Joins a plug receptacle to a vacuum flange, so that pulls on the cable bypass the delicate seal in the middle. Heights are from the flange's air face.

- Below: a socket in the 304L flange, 20.5 across and 3 deep.
- Above: the receptacle's 304L foot, 30.4 across with a 23.8 bore, sits at height 9.4 and must be centred.
- Through the middle: a thin tube, 18.5 across, which must never be touched.
- Load: 100 N sideways at height 50.
- Six M6 bolts on a 58.7 circle need room for an 18 wide ring spanner.
- Air on both sides; it seals nothing. Baked to 450 °C.
- 400 a year.

Both neighbours can be welded, so I use 304L like the flange: it grows with it in the bake. It is a round part, turned from bar.

The neck is squeezed between socket and tube. At 20.45 outside and 18.8 inside it has 0.05 play in the socket, 0.15 a side to the tube, and a 0.825 wall. The tug gives 5000 N·mm there, over a section modulus of 240 mm³: 21 MPa, which is low for this steel.

Above the neck a cone widens to a collar 31.7 across and 2.4 thick. The collar stands 0.65 outside the receptacle's foot, which gives the weld a corner, and leaves a spanner 4.5 of room. A spigot 23.75 across and 1.5 high centres the receptacle. The bore tapers out to 22 at the top, so the spigot keeps a 0.875 wall.

CAD program (FreeCAD, mm):

```python
"""Adapter."""

import FreeCAD as App
import Part
from FreeCAD import Vector

EDGE = 0.2  # broken edges
SOCKET_D, SOCKET_DEPTH = 20.5, 3  # takes the adapter on the air side
SPIGOT_PLAY = 0.05  # at both ends of the adapter
COLLAR_D, COLLAR_Z, COLLAR_T, COLLAR_FILLET = 31.7, 7, 2.4, 0.4
ADAPTER_H = COLLAR_Z + COLLAR_T
NECK_D, NECK_BORE = SOCKET_D - SPIGOT_PLAY, 18.8
CONE_Z, CONE_D = 1.5, 29.4
SPIGOT_H, SPIGOT_BORE = 1.5, 22  # centres the shell
SHELL_BORE = 23.8
SPIGOT_D = SHELL_BORE - SPIGOT_PLAY


def circle(part, d, z):
    """The round edge of diameter d at height z."""
    return [e for e in part.Edges if isinstance(e.Curve, Part.Circle)
            and abs(e.Curve.Radius - d / 2) + abs(e.Curve.Center.z - z) < 1e-3]


points = [(NECK_BORE / 2, -SOCKET_DEPTH), (NECK_D / 2, -SOCKET_DEPTH), (NECK_D / 2, CONE_Z), (CONE_D / 2, COLLAR_Z),
          (COLLAR_D / 2, COLLAR_Z), (COLLAR_D / 2, ADAPTER_H), (SPIGOT_D / 2, ADAPTER_H),
          (SPIGOT_D / 2, ADAPTER_H + SPIGOT_H), (SPIGOT_BORE / 2, ADAPTER_H + SPIGOT_H), (NECK_BORE / 2, CONE_Z)]
profile = Part.Face(Part.makePolygon([Vector(x, 0, z) for x, z in points + points[:1]]))
adapter = profile.revolve(Vector(0, 0, 0), Vector(0, 0, 1), 360)
adapter = adapter.makeFillet(COLLAR_FILLET, circle(adapter, COLLAR_D, COLLAR_Z) + circle(adapter, COLLAR_D, ADAPTER_H))
adapter = adapter.makeChamfer(EDGE, circle(adapter, NECK_D, -SOCKET_DEPTH))

result = adapter
Part.show(result)
```
